Handlebar end for a robot whose hands rest on the bar and lift off to wave. Distances are outboard from the robot's middle, in mm.

- Two walls of the tray's carrier cradle the grip at 94 and 105, in round seats of 20.4.
- At 105 a screw boss comes up from below to 10.15 under the grip's axis. The screw is driven from above.
- A rib 1.4 thick, its top 6 below the axis, reaches out to 95.9 and can fix the turning position.
- The tray's side, near 131, has a round opening of 20.9.
- The hand spans 132 to 198, with a hollow of 14 radius round the axis. It must lift off freely and not slide off the end.
- Load: the hand presses down with up to 11 N at 165.
- It is touched daily. Two per robot make 4,000 a year.

The shape is a 20 mm tube with a domed 42 mm cap, injection-moulded in ABS. The core is drawn along the tube, so the bore narrows toward the cap and the outside widens to 22 mm there. That still leaves about 3 mm in the hand's hollow. The cap's underside lies at 201, 3 mm beyond the hand.

The inner end lies at 92, so both cradle walls hold it. A slot 4 mm deep in its lower wall slides over the rib, and then the screw holes line up. The screw's head passes an 8 mm hole in the upper wall and bears on a flat moulded in the bore. Both holes are drilled afterwards, because they cross the mould's draw.

The hand's 11 N acts 60 mm outside the outer cradle. The 0.66 N m meets about 240 mm³ of section left beside the holes, which gives roughly 3 MPa.

The part in FreeCAD (millimetres):

```python
"""Grip."""

import math
import FreeCAD as App
import Part
from FreeCAD import Vector

WALL = 2.5
ROOT = WALL / 2  # radius of the inside corners between walls
WELL = 8
CLEAR = 3.9
GRIP_D, GRIP_IN, GRIP_TIE, GRIP_OUT, GRIP_CAP = 20, 92, 105, 201, 42
GRIP_FLAT = 7.4
GRIP_KEY = (2, 4)  # width and depth of the slot in its end, which meets a rib of the carrier when the holes line up


def pad(x, y, z0, z1, w, h, draft):
    """A rectangle at z0, which grows by its draft toward z1."""
    grow = abs(z1 - z0) * math.tan(math.radians(draft))
    wires = []
    for z, g in ((z0, 0), (z1, grow)):
        a, b = w / 2 + g, h / 2 + g
        wires.append(Part.makePolygon([
            Vector(x - a, y - b, z),
            Vector(x + a, y - b, z),
            Vector(x + a, y + b, z),
            Vector(x - a, y + b, z),
            Vector(x - a, y - b, z),
        ]))
    return Part.makeLoft(wires, True, True)


GRIP_L = GRIP_OUT - GRIP_IN


def grip_blank():
    """A handlebar end with its domed cap; z runs outward from under the cap."""
    r, cap, taper = GRIP_D / 2, GRIP_CAP / 2, GRIP_L * math.tan(math.radians(0.55))
    points = [(0, 4.2), (r - 1.6 - taper, 3.6), (r - 1.6, -GRIP_L), (r, -GRIP_L), (r + taper, 2.6), (cap - 3, 1.6), (cap - 2, 0), (cap, 0)]
    outline = Part.makePolygon([Vector(x, 0, z) for x, z in points])

    # the rim bulges outward from its chord, which runs 3 in and 4 up
    bulge = 4.4 - math.sqrt(4.4**2 - 2.5**2)
    rim_start, rim_end = Vector(cap, 0, 0), Vector(cap - 3, 0, 4)
    rim_mid = (rim_start + rim_end) * 0.5 + Vector(0.8, 0, 0.6) * bulge
    rim = Part.Arc(rim_start, rim_mid, rim_end).toShape()

    # the dome is level at the axis
    top = Vector(0, 0, 6.6)
    drop = top.z - rim_end.z
    dome_r = (rim_end.x**2 + drop**2) / (2 * drop)
    half = math.asin(rim_end.x / dome_r) / 2
    dome_mid = Vector(dome_r * math.sin(half), 0, top.z - dome_r * (1 - math.cos(half)))
    dome = Part.Arc(rim_end, dome_mid, top).toShape()

    axis = Part.LineSegment(top, Vector(0, 0, 4.2)).toShape()
    profile = Part.Face(Part.Wire(outline.Edges + [rim, dome, axis]))
    grip = profile.revolve(Vector(0, 0, 0), Vector(0, 0, 1), 360)

    flat = pad(-GRIP_FLAT - 2, 0, -GRIP_L, 5, 4, GRIP_D, 0.55)
    flat = flat.common(Part.makeCylinder((GRIP_D - 1) / 2, GRIP_L + 5, Vector(0, 0, -GRIP_L)))
    grip = grip.fuse(flat).removeSplitter()  # the flat in the bore

    edges = [e for e in grip.Edges if all(v.Z > 2 and r / 2 < math.hypot(v.X, v.Y) < r + 2 for v in e.Vertexes)]
    grip = grip.makeFillet(ROOT, edges)  # where the tube meets the cap
    return grip.cut(pad(-r, 0, GRIP_KEY[1] - GRIP_L, -GRIP_L - 1, 8, GRIP_KEY[0] - 0.3, 6))


grip = grip_blank()
tie_z = GRIP_TIE - GRIP_OUT
grip = grip.cut(Part.makeCylinder(CLEAR / 2, 2 * GRIP_CAP, Vector(-GRIP_CAP, 0, tie_z), Vector(1, 0, 0)))
# the screw's head passes the upper wall
grip = grip.cut(Part.makeCylinder(WELL / 2, GRIP_D / 2, Vector(GRIP_D / 4, 0, tie_z), Vector(1, 0, 0)))

result = grip
Part.show(result)
```
